A toothed belt drives the ball screw of a wafer robot's lift. This part sits on the screw's lower end. Distances run down from the shaft's shoulder.
- Shaft: 10 mm, 20.5 mm long below a 12 mm shoulder, with a 3 × 3 × 16 mm key from 2.5 to 18.5 mm.
- A retaining disc, pulled up by an M4 screw in the shaft's end, must clamp the part against the shoulder. The disc also guides the belt's lower edge.
- Belt: HTD 5M, 9 mm wide, 225 mm long, its middle at 15.5 mm. It comes from a 20-tooth pulley 62.5 mm away, at 1:1.
- Torque 1.27 N m, peak 3.8 N m, both ways; up to 2,400 rpm.
- The complete spindle is lowered through a 36 mm bore, which surrounds this part down to 5 mm.
- 300 a year, for an enclosed drive in a clean machine.

At 1:1 this pulley also has 20 teeth, which measure 30.7 mm over their tips. They are 11 mm wide, so a 9 mm belt has 1 mm to spare on each side.

Above the teeth a 10 mm hub fills the way to the shoulder. At 35 mm across it also guides the belt's upper edge, and still clears the 36 mm bore by 0.5 mm all round. Hub and teeth together are 21 mm long, 0.5 mm more than the shaft. The retaining disc therefore bears on the pulley and not on the shaft's end, and no set screw is needed.

The lift reverses under load, so a key carries the torque. At the peak it takes 3.8 / 0.005 = 760 N on a flank of 13 × 1.2 mm, or 49 MPa, which 6061-T6 bears.

The blank is turned from bar. The grooves are milled, and the keyway is broached right through.

The part in build123d (millimetres):

```python
"""Screw pulley."""

import math
from collections import namedtuple
from functools import cache
from build123d import *

Key = namedtuple("Key", "width length shaft_depth hub_depth")
KEYS = {10: Key(3, 16, 1.8, 1.4), 14: Key(5, 18, 3, 2.3)}
PITCH = 5
PITCH_LINE = 0.57
GROOVE_R, GROOVE_DEPTH, GROOVE_FLANK, TOOTH_TIP_R = 1.55, 2.15, 6, 0.5  # the HTD 5M groove: round root, flaring flanks, round tips
TEETH_W, PULLEY_HUB, PULLEY_RIM = 11, 6, 2
SCREW_END_D = 10
LIFT_TEETH = (20, 20)
LIFT_HUB = 10
UP = (0, 0, 1)
ON_FACE = (Align.CENTER, Align.CENTER, Align.MIN)
IN_FACE = (Align.CENTER, Align.CENTER, Align.MAX)
CUT = Mode.SUBTRACT


def polar(r, angle, at=(0, 0)):
    return at[0] + r * math.cos(math.radians(angle)), at[1] + r * math.sin(math.radians(angle))


def facing(at, way):
    """A place on a face, with z pointing out of it."""
    return Plane(at, z_dir=way).location


def drill(places, d, depth):
    """Holes into the face at each place; a tapped one has its thread's size."""
    with Locations(*places):
        Cylinder(d / 2, depth, align=IN_FACE, mode=CUT)


def disc(d, z0, z1, at=(0, 0), mode=Mode.ADD):
    with Locations((*at, z0)):
        Cylinder(d / 2, z1 - z0, align=ON_FACE, mode=mode)


def block(xs, ys, zs, mode=Mode.ADD):
    with Locations((sum(xs) / 2, sum(ys) / 2, sum(zs) / 2)):
        Box(*(abs(b - a) for a, b in (xs, ys, zs)), mode=mode)


def prism(sketch, z0, z1, mode=Mode.ADD):
    extrude(Pos(0, 0, z0) * sketch, z1 - z0, dir=UP, mode=mode)


def turned(*steps, z=0, mode=Mode.ADD):
    """A round body from z upward; each step is (diameter, height at which it ends)."""
    points = [(0, z)]
    for d, top in steps:
        points += [(d / 2, points[-1][1]), (d / 2, top)]
    with BuildSketch(Plane.XZ) as half:
        Polygon(*points, (0, points[-1][1]), align=None)
    revolve(half.sketch, Axis.Z, mode=mode)


def wraps(wheels):
    """For a taut line run anticlockwise round wheels (x, y, r): each wheel's angle of arrival and its wrap."""
    pairs = zip(wheels, wheels[1:] + wheels[:1])
    leave = [math.degrees(math.atan2(b[1] - a[1], b[0] - a[0]) - math.acos((a[2] - b[2]) / math.dist(a[:2], b[:2]))) for a, b in pairs]
    return [(leave[k - 1], (leave[k] - leave[k - 1]) % 360) for k in range(len(wheels))]


def arcs(wheels):
    return [[polar(r, start + wrap * f, (x, y)) for f in (0, 0.5, 1)] for (x, y, r), (start, wrap) in zip(wheels, wraps(wheels))]


def loop(wheels, grow=0):
    """The outline drawn taut round the wheels."""
    bends = arcs([(x, y, r + grow) for x, y, r in wheels])
    with BuildSketch() as s:
        with BuildLine():
            for k, bend in enumerate(bends):
                Line(bends[k - 1][2], bend[0])
                ThreePointArc(*bend)
        make_face()
    return s.sketch


def tip_r(teeth):
    return teeth * PITCH / math.tau - PITCH_LINE


@cache
def toothed(teeth):
    """The first groove lies on +x."""
    groove = loop([(0, 0, GROOVE_R), (GROOVE_DEPTH, 0, GROOVE_R + GROOVE_DEPTH * math.sin(math.radians(GROOVE_FLANK)))])
    with BuildSketch() as s:
        Circle(tip_r(teeth))
        with PolarLocations(tip_r(teeth) - GROOVE_DEPTH + GROOVE_R, teeth):
            add(groove, mode=CUT)
        fillet([v for v in s.vertices() if math.hypot(v.X, v.Y) > tip_r(teeth) - 0.01], TOOTH_TIP_R)
    return s.sketch


def hub_d(teeth):
    return round(2 * (tip_r(teeth) + PULLEY_RIM))


def set_screw_z(hub):
    return -min(hub, PULLEY_HUB) / 2


def pulley(teeth, bore, hub=PULLEY_HUB, set_screw=True, lip=None):
    """Teeth above z = 0 and the hub below; the hub is the belt's flange, and its set screw bears on a key or a flat."""
    steps = [(bore, TEETH_W - lip[1]), (lip[0], TEETH_W)] if lip else [(bore, TEETH_W)]
    with BuildPart() as p:
        disc(hub_d(teeth), -hub, 0)
        prism(toothed(teeth), 0, TEETH_W)
        turned(*steps, z=-hub, mode=CUT)
        if key := KEYS.get(bore):
            block((0, bore / 2 + key.hub_depth), (-key.width / 2, key.width / 2), (-hub, TEETH_W), CUT)
        if set_screw:
            drill([facing((hub_d(teeth) / 2, 0, set_screw_z(hub)), (1, 0, 0))], 3, hub_d(teeth) / 2)
    return p.part


@cache
def make_screw_pulley():
    """Modelled upside down: the hub's end, at z = -10, goes up against the shaft's shoulder, and the retaining disc bears on the teeth's end, at z = 11.
    At the peak of 3.8 N m its key bears with 49 MPa."""
    return pulley(LIFT_TEETH[1], SCREW_END_D, LIFT_HUB, set_screw=False)


result = make_screw_pulley()
```
